Design the bracket that hangs a spray head under a motor pod on a crop-spraying drone. Each aircraft has four, so 800 a year.

Take the centre of the pod's flat underside as datum, x along the arm.
- The pod offers two M6 threads at x = ±30, and a 20 mm hole at the centre. A 9 mm hose and a 4 mm lead come down through it.
- A motor controller fills the space beyond x = -40.
- The spray head hangs on a vertical tube, 35 outside and 25 inside, with a square top. It has an M6 thread through its wall on each y side, 33.5 below that top.

The head weighs 0.85 kg, with its centre about 220 below the pod. Stowed on a truck it lies level and sees 2 g: 17 N, or 3.7 N m at your bracket. Expect spray chemicals and daily washing. The tube must come off with a hex key.

The load is small: about 3 N m tips the tube about its side screws, so the edge of its top, 17.5 mm off the axis, presses on the bracket with about 170 N. What matters is holding the tube square and leaving its bore open.

I mill a fork from a 6061 block and anodise it against the chemicals. The base is 76 x 47 x 5, which ends at x = -38, 2 mm short of the controller. Two cheeks, 5.95 mm thick, stand either side of a 35.1 mm slot. The tube's top seats flat on the slot's floor, so the seat squares it and the two side screws only hold it there.

The slot runs straight through, so one cutter makes both cheek faces and the floor. The cheeks end in a 17 mm radius round 6.2 mm screw holes, and blend into the base with 6.5 mm fillets. A 20 mm centre hole continues the pod's opening for hose and lead, and two 6.6 mm holes take the pod screws.

CAD program (build123d, mm):

```python
"""Atomiser yoke. z points up, and the pod's flat underside lies on z = -48."""

from functools import cache
from build123d import *

CLEAR = {3: 3.4, 4: 4.5, 5: 5.5, 6: 6.6, 8: 9}  # clearance holes
CLOSE_HOLE = 6.2
POD_H = 48
POD_HOLE = 20
SADDLE_U = 30
YOKE_L, YOKE_BASE, YOKE_CHEEK, YOKE_R, YOKE_BOLT_Z, YOKE_BLEND, YOKE_HOLE = 76, 5, 6, 17, -86.5, 6.5, POD_HOLE
STEM_D = 35
STEM_TOP = -POD_H - YOKE_BASE
YOKE_W, YOKE_GAP = STEM_D + 2 * YOKE_CHEEK, STEM_D + 0.1
DOWN = (Align.CENTER, Align.CENTER, Align.MAX)


@cache
def make_atomiser_yoke():
    with BuildPart() as yoke:
        with BuildSketch(Plane.XZ) as side:
            with Locations((0, -POD_H)):
                Rectangle(YOKE_L, YOKE_BASE, align=(Align.CENTER, Align.MAX))
                Rectangle(2 * YOKE_R, -POD_H - YOKE_BOLT_Z, align=(Align.CENTER, Align.MAX))
            fillet([v for v in side.vertices() if abs(abs(v.X) - YOKE_R) < 0.01 and abs(v.Y - STEM_TOP) < 0.01], YOKE_BLEND)
            with Locations((0, YOKE_BOLT_Z)):
                Circle(YOKE_R)
                Circle(CLOSE_HOLE / 2, mode=Mode.SUBTRACT)
        extrude(amount=YOKE_W / 2, both=True)
        with Locations((0, 0, STEM_TOP)):
            Box(YOKE_L, YOKE_GAP, 4 * YOKE_R, align=DOWN, mode=Mode.SUBTRACT)
        Hole(YOKE_HOLE / 2)
        with Locations((-SADDLE_U, 0), (SADDLE_U, 0)):
            Hole(CLEAR[6] / 2)
    return yoke.part


result = make_atomiser_yoke()
```
